The idle end of a robot's brush roller needs a bearing block that stays still while the roller turns. The owner must be able to pull it off by hand to clear hair.

Measure along the roller from the block's outer face, z = 0, with y upward from the roller's axis.
- The roller's ball bearing, 7 × 17 × 5, lies from z 11 to 16. Only its inner ring, 10.2 outside, may be touched.
- A soft hair seal, 9.4 bore and 2 thick, goes from z 9 to 11.
- The housing's pocket is open below: 16.1 wide at its top, y 8, and slightly wider downward. Its end wall is at z -0.1 at the top and leans away below. A guard closes it at y -16 and holds the block up.

A jam puts about 6 N on this end, in any direction. The block must not turn. Dust, hair, some damp. Quantity 50,000 a year.

A rectangular block can't turn in a rectangular pocket, so it needs no screw: 16 mm wide and 24 mm tall, it fills the space from the pocket's roof to the guard. A 0.5 mm chamfer round the outer face eases it in.

The journal grows from the inner face. A 9.4 mm shoulder carries the seal and meets only the bearing's inner ring; beyond it the journal measures 6.94 falling to 6.90 mm, so that it slides in the bearing's 7 mm bore even when it is moulded 0.03 mm too large. A press fit of 7.04 mm would be too tight for a hand: 0.04 mm of interference presses the acetal with about 12 MPa over some 3 mm of length, and at a friction of 0.15 a new block would take about 120 N to pull off, roughly twice what fingertips manage on so small a block. The pocket's end wall and the guard keep the block in place; once the roller is out, the block can drop off it. With 6 N at 2.5 mm from the shoulder, bending is about 0.5 MPa.

Acetal slides in and out easily and doesn't mind damp. Solid, the block would sink and warp, so two pockets from the outer face leave 1.8 mm walls with a rib between, and a 3.6 mm bore cores the journal. All of it draws along the roller's axis, in a simple mould with a pin gate on the journal's end.

The model, in CadQuery:

```python
"""Roller cap. The idle end's bearing block; z runs along the roller from its outer face."""

import cadquery as cq

DRAFT = 0.75
ROLLER_L = 160
SHELL_X = 84
SKIRT = -16
END_CAP = 16
END_CAP_CHAMFER = 0.5


def rect(x0, x1, y0, y1, r):
    return (
        cq.Sketch()
        .push([((x0 + x1) / 2, (y0 + y1) / 2)])
        .rect(abs(x1 - x0), abs(y1 - y0))
        .reset()
        .vertices()
        .fillet(r)
    )


def prism(sketch, start, end, draft=DRAFT):
    """The sketch extruded from start to end along z. It narrows on its way by the draft."""
    return cq.Workplane("XY", origin=(0, 0, start)).placeSketch(sketch).extrude(end - start, taper=draft)


depth = SHELL_X + 7 - ROLLER_L / 2

block = rect(-END_CAP / 2, END_CAP / 2, SKIRT, END_CAP / 2, 1)
cap = prism(block, END_CAP_CHAMFER, depth - 2).union(prism(block, END_CAP_CHAMFER, 0, 45))

for y0, y1 in ((SKIRT + 1.8, -8), (-6.4, END_CAP / 2 - 1.8)):
    cap = cap.cut(prism(rect(-END_CAP / 2 + 1.8, END_CAP / 2 - 1.8, y0, y1, 0.6), 0, depth - 4))

# the seal's shoulder, and the journal, which slides in the bearing's 7 mm bore
journal = (
    cq.Workplane("YZ")
    .polyline([
        (0, depth - 3),
        (4.7, depth - 3),
        (4.7, depth),
        (3.47, depth),
        (3.47, depth + 2.6),
        (3.45, depth + 4.6),
        (3.1, depth + 5),
        (0, depth + 5),
    ])
    .close()
    .revolve(360, (0, 0), (0, 1))
)
cap = cap.union(journal)
cap = cap.cut(prism(cq.Sketch().circle(3.6 / 2), depth - 4, depth + 3.2))

result = cap
```
